- Four M2.5 screws hold each printed PETG wheel of a small robot to its hub. This part goes under their heads and keeps them from sinking into the plastic.
- Measured from the wheel's axis: the wheel's outer face is flat out to 46 mm diameter, with an 11 mm bore and four 3.1 mm holes on a 17.5 mm circle.
- The button heads are 4.7 mm across. The screws are 12 mm long, pass 6 mm of wheel, and need at least 4 mm in the hub's thread.
- A side load on the tread pulls up to 160 N on one screw.
- It is the outermost face of the wheel and scrapes along rubble.
- 36 a year.

A bare screw head would bear on only 9.8 mm² of PETG round its hole, and 160 N would press there with 16 MPa. Plastic creeps under that, and the screw goes loose.

One ring for all four screws bears on about 400 mm². I make it 26 mm across, which puts metal all round each head and stays well inside the wheel's flat face. The bore is 8.5 mm. Four 2.9 mm holes on the 17.5 mm circle leave the screws some play.

The thickness is 1.5 mm: 12 - 6 - 1.5 leaves 4.5 mm of screw in the hub, and anything over 2 mm would leave too little.

It is a flat shape, so it is laser-cut from 5052-H32 sheet, tumbled to take off the edges, and anodised black.

CAD program (build123d, mm):

```python
"""Wheel washer. Spreads the pull of the four screws over the wheel's boss."""

import math
from build123d import *

BOSS_D = 8
HUB_BORE = BOSS_D + 0.5
HUB_PCD, WASHER_D, WASHER_T, WASHER_HOLE = 17.5, 26, 1.5, 2.9


def ring_of(pcd, count=4, start=45):
    return [(pcd / 2 * math.cos(a), pcd / 2 * math.sin(a)) for a in (math.radians(start + 360 * k / count) for k in range(count))]


with BuildPart() as washer:
    with BuildSketch():
        Circle(WASHER_D / 2)
        Circle(HUB_BORE / 2, mode=Mode.SUBTRACT)
        with Locations(*ring_of(HUB_PCD)):
            Circle(WASHER_HOLE / 2, mode=Mode.SUBTRACT)
    extrude(amount=WASHER_T)

result = washer.part
```
